The keypad of a safe needs a flexible skin that turns a fingertip's press into a click of the switch below. Datum is the fascia's centre, u to the right, v up, in mm.

It lies in a recess 74 x 61, centred at u = 55, v = 0, and 0.7 deep, with corner radii of 1 on the left and 3.5 on the right. Twelve switches stand at u = 43.7, 61 and 78.3, v = ±6.75 and ±20.25. Their tops are 0.45 above the recess floor. Three light pipes come up through slots, 7.5 x 2.2 with the long side along u, at u = 26.5, v = 0 and ±19, and end 0.26 above that floor.

Presses are 3 to 4 N, indoors. The shop has no embossing or die-cutting for thin plastic. We need 50,000 a year.

One sheet with twelve domes replaces twelve loose keys and covers the openings round the switches. It is polycarbonate, 0.26 mm thick with its adhesive. The domes are formed hot over a plate, and windows and outline are then routed, which the shop can do.

Each dome is 14.5 x 10.5 mm with round ends and sides at 45 degrees. It rises 0.6 mm, so its underside rests 0.15 mm above the switch and doesn't hold it down. Webs of 2.8 and 3 mm between domes are left for the adhesive.

The outline is 0.3 mm smaller than the recess on every side, so it drops in without buckling. The windows are 0.3 mm larger than the pipes' slots all round; wherever the film lands in its recess, it doesn't cover a light. Its face ends level with the pipes and below the fascia's rim, where a fingernail can't easily lift it.

CAD program (CadQuery, mm):

```python
"""Key film."""

import cadquery as cq

FILM_U = 55
FILM_L = 74
FILM_W = 61
FILM_CORNERS = (1, 3.5)
FILM_T, FILM_PLAY = 0.26, 0.3  # 0.2 film on 0.06 of adhesive
KEY_U, KEY_L, KEY_W, KEY_RISE, KEY_PITCH, ROW_PITCH = 61, 14.5, 10.5, 0.6, 17.3, 13.5
KEYS = [(KEY_U + column * KEY_PITCH, (1.5 - row) * ROW_PITCH) for row in range(4) for column in (-1, 0, 1)]
LAMP_U, LAMP_L, LAMP_W, LAMP_PITCH = 26.5, 7.5, 2.2, 19
LAMPS = [(LAMP_U, k * LAMP_PITCH) for k in (1, 0, -1)]
WINDOW_L, WINDOW_W = LAMP_L + 2 * FILM_PLAY, LAMP_W + 2 * FILM_PLAY  # the film's holes clear the lamps wherever it is laid

windows = cq.Workplane("XY").pushPoints(LAMPS).slot2D(WINDOW_L, WINDOW_W).extrude(FILM_T)
keys = cq.Workplane("XY").pushPoints(KEYS).slot2D(KEY_L, KEY_W).extrude(KEY_RISE, taper=45)

film = (
    cq.Workplane("XY")
    .center(FILM_U, 0)
    .rect(FILM_L - 2 * FILM_PLAY, FILM_W - 2 * FILM_PLAY)
    .extrude(FILM_T)
    .edges("|Z").edges("<X").fillet(FILM_CORNERS[0])
    .edges("|Z").edges(">X").fillet(FILM_CORNERS[1])
    .cut(windows)
    .union(keys.translate((0, 0, FILM_T)))
    .cut(keys)
)

result = film
```
